Where a servo's lead leaves its metal case, something must keep the wires from chafing and stop a pull from reaching their solder joints. The lead is a flat ribbon of three wires, each 1.4 mm across, and passes through the middle of an opening 5.6 mm wide and 3 mm high in a wall 1.2 mm thick; a cover closes the opening from below after this piece is in. Outside, counted from the wall's outer face, there is a free space 8 mm wide and 10 mm long, in which the lead must also bend. The lead's cut end is threaded through by hand, dust should stay out, and 50,000 are needed a year.

Gripping the lead and sealing the opening both ask for something soft, so I mould it in TPE.

Two flanges of 6.6 x 4.2 mm, 1.1 mm thick outside and 0.8 mm inside, trap the wall between them and take a pull in either direction. The neck between them is 5.8 x 3.2 mm, which is 0.2 mm larger than the opening each way. Closing the cover squeezes it tight, and its rounded corners lead it in.

The passage is a slot of 4.0 x 1.2 mm for a ribbon of 4.2 x 1.4 mm, so the rubber holds the wires along its length. Threading a cut end into that would be slow, so the last 1 mm flares to 4.4 x 1.6 mm.

Outside, a nose 3.4 mm long tapers by 4 degrees a side. It gets softer toward its tip and spreads the lead's bend. In all the piece stands 4.5 mm out, inside the free space. A side core forms the passage.

The model, in build123d:

```python
"""Strain relief. Along x, from the case's outer face. The neck's round corners lead it into its notch."""

from build123d import *

EDGE_R = 0.3
LEAD_IN = 0.3
CASE_WALL = 1.2
WIRE_D = 1.4
RELIEF_W, RELIEF_H, RELIEF_T, RELIEF_R = 6.6, 4.2, 1.1, 1
NECK_W, NECK_H, INNER_FLANGE_T = 5.6, 3, 0.8  # the notch in the case
SQUEEZE = 0.2  # the neck is this much larger than the notch, and its passage this much smaller than the lead
NOSE_W, NOSE_H, NOSE_L, NOSE_TAPER, FUNNEL_L = 5.9, 3.2, 3.4, 4, 1


def lead_passage():
    """Through the strain relief, with a funnel in the nose, where the lead's cut end is threaded in."""
    nose = RELIEF_T + NOSE_L
    with BuildPart(mode=Mode.PRIVATE) as passage:
        for x, ease in ((-CASE_WALL - INNER_FLANGE_T, -SQUEEZE), (nose - FUNNEL_L, -SQUEEZE), (nose, SQUEEZE)):
            with BuildSketch(Plane.YZ.offset(x)):
                SlotOverall(3 * WIRE_D + ease, WIRE_D + ease)
        loft(ruled=True)
    return passage.part


with BuildPart() as relief:
    for start, length, w, h, r in ((0, RELIEF_T, RELIEF_W, RELIEF_H, RELIEF_R), (0, -CASE_WALL, NECK_W + SQUEEZE, NECK_H + SQUEEZE, 2 * LEAD_IN), (-CASE_WALL, -INNER_FLANGE_T, RELIEF_W, RELIEF_H, RELIEF_R)):
        with BuildSketch(Plane.YZ.offset(start)):
            RectangleRounded(w, h, r)
        extrude(amount=length)
    fillet(relief.edges().group_by(Axis.X)[-1], EDGE_R / 2)
    chamfer(relief.faces().filter_by_position(Axis.X, -CASE_WALL, -CASE_WALL).sort_by(SortBy.AREA)[-1].outer_wire().edges(), LEAD_IN)
    with BuildSketch(Plane.YZ.offset(RELIEF_T)):
        RectangleRounded(NOSE_W, NOSE_H, RELIEF_R)
    extrude(amount=NOSE_L, taper=NOSE_TAPER)
    fillet(relief.edges().group_by(Axis.X)[-1], EDGE_R)
    add(lead_passage(), mode=Mode.SUBTRACT)

result = relief.part
```
